This body is the air cylinder of a sprue gripper and the mount for its jaw plates. Measured down from its top face on the cylinder's axis: a 20 mm piston, 10 mm long, has its top between 20 and 35, and a collar below it must land at 53 if the jaws overrun. An 8 mm rod, sealed by an 8 × 1.5 O-ring, leads down to a cross head and links, 10.1 mm thick together, whose top must be stopped at 61. Two jaw plates, 24 mm apart inside, start at 71 and take M3 screws at 77, 9 mm either side of centre. A lid, 38 × 28 mm, is held by M3 screws at ±15.5 and sealed by a 21 × 1.5 O-ring. M5 elbows feed both ends from one side, and a reed switch needs a 4 mm groove, with an M3 screw at 42 to hold its tab. Pressure is up to 7 bar; 400 a year.

Every side carries features and the volume is 400, so I mill it from 6061-T6 bar. Cylinder and rod guide are bored in one set-up, because the rod binds if they are not in line.

The block is 38 × 28 × 82 mm. The bore's wall is 3.5 mm at its thinnest side, but only 1.2 mm behind the switch screws' threads. Round the lid's seal it is 1.9 mm: 0.7 × 12.1 / 1.9 = 4.5 MPa at 7 bar. The floor at 53 mm is 8 mm thick and holds the rod seal. The ports lie at 16 and 49 mm. Above 20 mm the bore is widened to 21, so the piston's seal passes the upper port untouched when it is fitted.

Below 61 mm a 12 mm fork clears the links, and its root stops the cross head. The outside steps in to 24 mm for the jaw plates, which leaves 6 mm of thread in one cheek, and 5 mm whole in the other, where the switch grooves cut into the mouths of the holes. The body is hard-anodised, 0.03 mm thick, with its threads plugged, and then painted with its bores masked. Left bare, the cylinder and the rod guide are too soft for the seals and the steel rod that slide in them, and would score and leak. Half the coat's thickness grows inward from each wall, so both bores are cut 2 × 0.015 = 0.03 mm over size and come out at 20 and 8 mm.

The model, in CadQuery:

```python
"""Gripper body. Its top face lies at z = -212, and z points up."""

import math
import cadquery as cq

SIDES = (-1, 1)
PITCH = {3: 0.5}  # ISO metric coarse

SEAL_LEAD = 30
SEAL_DEPTH = 1.2
LID_SEAL_D = 24.2
LID_Z = -212
GRIP_X, GRIP_Y, GRIP_END, FORK_END, FORK_Y, FORK_GAP, FORK_TOP = 19, 14, -283, -294, 12, 6, -273
GRIP_BORE, GRIP_FLOOR, GRIP_ROD, GRIP_PISTON, ROD_SEAL_Z, LID_SCREW_X = 20, -265, 8, (-257, -247), -269, 15.5
RELIEF_D, RELIEF_Z = 21, -232  # the piston's seal passes the upper port without touching it
GROOVE_X, GROOVE, GRIP_PORTS_Z, FLUTE_Y, FLUTE = 11.5, (4, 3), (-228, -261), 8, (2, 0.5)
SIDE_SCREWS = [(s * 9, -289) for s in SIDES]
GRIP_SWITCH_THREAD = [(-GROOVE_X, GRIP_PISTON[1] - 7)]
GRIP_SPARE_THREADS = [(GROOVE_X, z) for z in (-236, -254)]  # for a second switch


def tapped(body, plane, points, d, depth):
    """Blind threads, each with its core drilled three pitches deeper."""
    pitch = PITCH[d]
    return body.copyWorkplane(plane).pushPoints(points).cboreHole(d - pitch, d, depth, depth + 3 * pitch)


height = LID_Z - FORK_END
base = cq.Workplane("XY", origin=(0, 0, FORK_END))

body = base.rect(2 * GRIP_X, 2 * GRIP_Y).extrude(height).edges("|Z").fillet(1)

# fork
body = body.cut(base.rect(2 * GRIP_X, 2 * FORK_GAP).extrude(FORK_TOP - FORK_END))
body = body.cut(
    base.pushPoints([(0, s * GRIP_Y) for s in SIDES])
    .rect(2 * GRIP_X, 2 * (GRIP_Y - FORK_Y))
    .extrude(GRIP_END - FORK_END)
)

# sensor grooves
body = body.cut(
    base.pushPoints([(s * GROOVE_X, -GRIP_Y) for s in SIDES])
    .rect(GROOVE[0], 2 * GROOVE[1])
    .extrude(height)
)

# flutes
body = body.cut(
    base.rarray(2 * GRIP_X, 2 * FLUTE_Y, 2, 2)
    .rect(2 * FLUTE[1], FLUTE[0])
    .extrude(height)
)

# lid seal, relief, cylinder, rod guide and rod seal
# the guide and the cylinder are to size after hard anodising, 0.03 thick
lead = (RELIEF_D - GRIP_BORE) / 2 / math.tan(math.radians(SEAL_LEAD))
rod_seal_r = (GRIP_ROD + 2.5) / 2
bore = (
    cq.Workplane("XZ")
    .polyline([
        (0, LID_Z),
        (LID_SEAL_D / 2, LID_Z),
        (LID_SEAL_D / 2, LID_Z - SEAL_DEPTH),
        (RELIEF_D / 2, LID_Z - SEAL_DEPTH),
        (RELIEF_D / 2, RELIEF_Z),
        (GRIP_BORE / 2, RELIEF_Z - lead),
        (GRIP_BORE / 2, GRIP_FLOOR),
        (GRIP_ROD / 2, GRIP_FLOOR),
        (GRIP_ROD / 2, ROD_SEAL_Z + 1),
        (rod_seal_r, ROD_SEAL_Z + 1),
        (rod_seal_r, ROD_SEAL_Z - 1),
        (GRIP_ROD / 2, ROD_SEAL_Z - 1),
        (GRIP_ROD / 2, FORK_TOP),
        (0, FORK_TOP),
    ])
    .close()
    .revolve(360, (0, 0), (0, 1))
)
body = body.cut(bore)

# ports
body = body.cut(
    cq.Workplane("YZ", origin=(-GRIP_X, 0, 0))
    .pushPoints([(0, z) for z in GRIP_PORTS_Z])
    .circle(5 / 2)
    .extrude(GRIP_X - GRIP_BORE / 2 + 1)
)

# threads through the fork
body = body.cut(cq.Workplane("XZ").pushPoints(SIDE_SCREWS).circle(3 / 2).extrude(GRIP_Y, both=True))

# blind threads for the lid and the switches
lid_plane = cq.Workplane("XY", origin=(0, 0, LID_Z))
groove_plane = cq.Workplane("XZ", origin=(0, GROOVE[1] - GRIP_Y, 0))
body = tapped(body, lid_plane, [(s * LID_SCREW_X, 0) for s in SIDES], 3, 6)
body = tapped(body, groove_plane, GRIP_SWITCH_THREAD + GRIP_SPARE_THREADS, 3, 5)

result = body
```
